A cover for the power connection on top of a servo motor: it keeps water off live terminals and holds the cable's grommet. Origin: the point midway between its two screws on the flat housing top, x toward the rear.

M3 threads sit at y ±8.3. Behind the screws are a plug at (6, -3.5), its wires rising to about 8.5 mm, and an earth terminal at (5.9, 5.1). The 7 mm cable leaves toward -x, its centre 6.5 mm up. Its grommet is 9 mm wide in the wall at the cable's height, and its sides lean out to 9.8 mm at the foot. A flange on it, 14 mm wide and 3.8 mm thick, its top 12 mm up when free, stays inside and takes the cable's pull. The cover goes on last, from above. A 1.2 mm rubber sheet seals it and wants about a fifth of squeeze.

A body seam lies 13 mm behind the origin; don't cover it. Height is limited to 20 mm. It sees 90 °C and 200 V; 100,000 a year.

Live parts at 90 °C call for an insulating, flame-retardant plastic, so I mould it in PBT-GF30 V0. It is 22 x 23.5 mm and 13 mm high, which ends 2 mm short of the seam.

As the cover comes down over a cable already in place, the doorway is an arch open at the bottom. It is 8.6 mm wide at the cable's height and 9.4 mm at the foot, 0.4 mm less than the grommet at both, so it grips it all the way down. The roof's inside is at 11 mm and presses the flange down by 1 mm, and the flange is caught between the front wall and the screw bosses.

Two feet, 4.8 mm wide, stand on the housing round the screws and stop the rubber at 0.95 mm, a squeeze of 21%. A 0.7 mm skirt hides its edge. The screw heads sit at 10 mm in notches open to the sides. Outer faces lean by 4°, and the doorway shuts off on the leaning front.

The model, in build123d:

```python
"""Power cover."""

import functools
import math
from build123d import *

DRAFT = 1
CLEARANCE = {2: 2.4, 3: 3.4, 4: 4.5}
COVER, COVER_R = (22, 23.5), 1.2
COVER_H = 13
COVER_DRAFT = 4
COVER_WALL = 2
COVER_SCREW_Y, COVER_SEAT, COVER_NOTCH_W = 8.3, 10, 7
COVER_BOSS_W, COVER_BULGE_W, COVER_BULGE_Z = 7.4, 9.4, 8.5  # round a screw, and round its head
POWER_Z = 6.5
GROMMET_W = 9
GASKET_GAP = 0.95
SKIRT = 0.7
FOOT_W = 4.8


def polar(radius, angle):
    return radius * math.cos(math.radians(angle)), radius * math.sin(math.radians(angle))


def lean(height, angle):
    return height * math.tan(math.radians(angle))


def inset(size, margin):
    return [side - 2 * margin for side in size]


def drafted(sketch, start, end, angle=DRAFT):
    """The sketch at height start, narrowing by the draft angle toward height end."""
    neutral = Plane((0, 0, start), z_dir=(0, 0, end - start))
    prisms = [Solid.extrude(Pos(0, 0, start) * face, (0, 0, end - start)) for face in sketch.faces()]
    return [prism.draft([f for f in prism.faces() if abs(f.normal_at().Z) < 0.5], neutral, angle) for prism in prisms]


def rounded(size, radius):
    with BuildSketch() as sketch:
        RectangleRounded(*size, radius)
    return sketch.sketch


def cones(diameter, spots, start, end, angle=DRAFT):
    """Round bosses or cored holes: the diameter at height start, narrowing toward height end."""
    height = abs(end - start)
    return [Solid.make_cone(diameter / 2, diameter / 2 - lean(height, angle), height, Plane((*spot, start), x_dir=(1, 0, 0), z_dir=(0, 0, end - start))) for spot in spots]


def notches(spot, width, count, reach=8):
    """U-shaped notches round screws, open to the nearest side."""
    with BuildSketch() as sketch:
        with Locations(*[Rot(0, 0, 360 / count * k) * Pos(spot[0], spot[1] + reach / 2) for k in range(count)]):
            SlotCenterToCenter(reach, width, rotation=90)
    return sketch.sketch


COVER_SCREWS = [(0, COVER_SCREW_Y), (0, -COVER_SCREW_Y)]
COVER_ROOF = COVER_H - COVER_WALL
DOORWAY_W = GROMMET_W - 0.4


def arch(width):
    """The lead's doorway, seen along the lead, with sides that lean like the cover's."""
    x, y = polar(width / 2, COVER_DRAFT)
    foot = x + lean(POWER_Z + y - GASKET_GAP, COVER_DRAFT)
    with BuildSketch() as sketch:
        with BuildLine():
            Polyline((-x, POWER_Z + y), (-foot, GASKET_GAP), (foot, GASKET_GAP), (x, POWER_Z + y))
            ThreePointArc((x, POWER_Z + y), (0, POWER_Z + width / 2), (-x, POWER_Z + y))
        make_face()
    return sketch.sketch


def cover_rebate(room=0):
    """Plan of the gasket's place: inside the skirt, round the feet that set its squeeze, and out under the doorway."""
    with BuildSketch() as plan:
        RectangleRounded(*inset(COVER, SKIRT + room), 0.8)
        add(notches(COVER_SCREWS[0], FOOT_W + 2 * room, 2), mode=Mode.SUBTRACT)
        Rectangle(COVER[0] / 2, GROMMET_W + 1 - 2 * room, align=(Align.MAX, Align.CENTER))
    return plan.sketch


def cover_room():
    """What the mould's core forms: the rebate, the room between the screw bosses, and the doorway."""
    with BuildPart() as room:
        for boss, height in ((COVER_BOSS_W, COVER_BULGE_Z), (COVER_BULGE_W, COVER_ROOF)):
            with BuildSketch(mode=Mode.PRIVATE) as plan:
                RectangleRounded(*inset(COVER, COVER_WALL), 1.2)
                add(notches(COVER_SCREWS[0], boss, 2), mode=Mode.SUBTRACT)
                fillet([v for v in plan.vertices() if abs(v.X) < boss / 2 + 0.1 and abs(v.Y) > COVER_SCREW_Y + 1], 1)
            add(drafted(plan.sketch, GASKET_GAP, height, 2))
        with BuildSketch(Plane.YZ):
            add(arch(DOORWAY_W))
        extrude(amount=-COVER[0] / 2)
        extrude(cover_rebate(), GASKET_GAP)
    return room.part


def cover_block():
    return drafted(rounded(COVER, COVER_R), 0, COVER_H, COVER_DRAFT)[0]


@functools.cache
def make_power_cover():
    with BuildPart() as cover:
        add(cover_block())
        fillet(cover.faces().sort_by(Axis.Z)[-1].edges(), 0.25)
        add(cover_room(), mode=Mode.SUBTRACT)
        add(drafted(notches(COVER_SCREWS[0], COVER_NOTCH_W, 2), COVER_H, COVER_SEAT, COVER_DRAFT), mode=Mode.SUBTRACT)
        add(cones(CLEARANCE[3], COVER_SCREWS, COVER_SEAT, 0, 0.5), mode=Mode.SUBTRACT)
    return cover.part


result = make_power_cover()
```
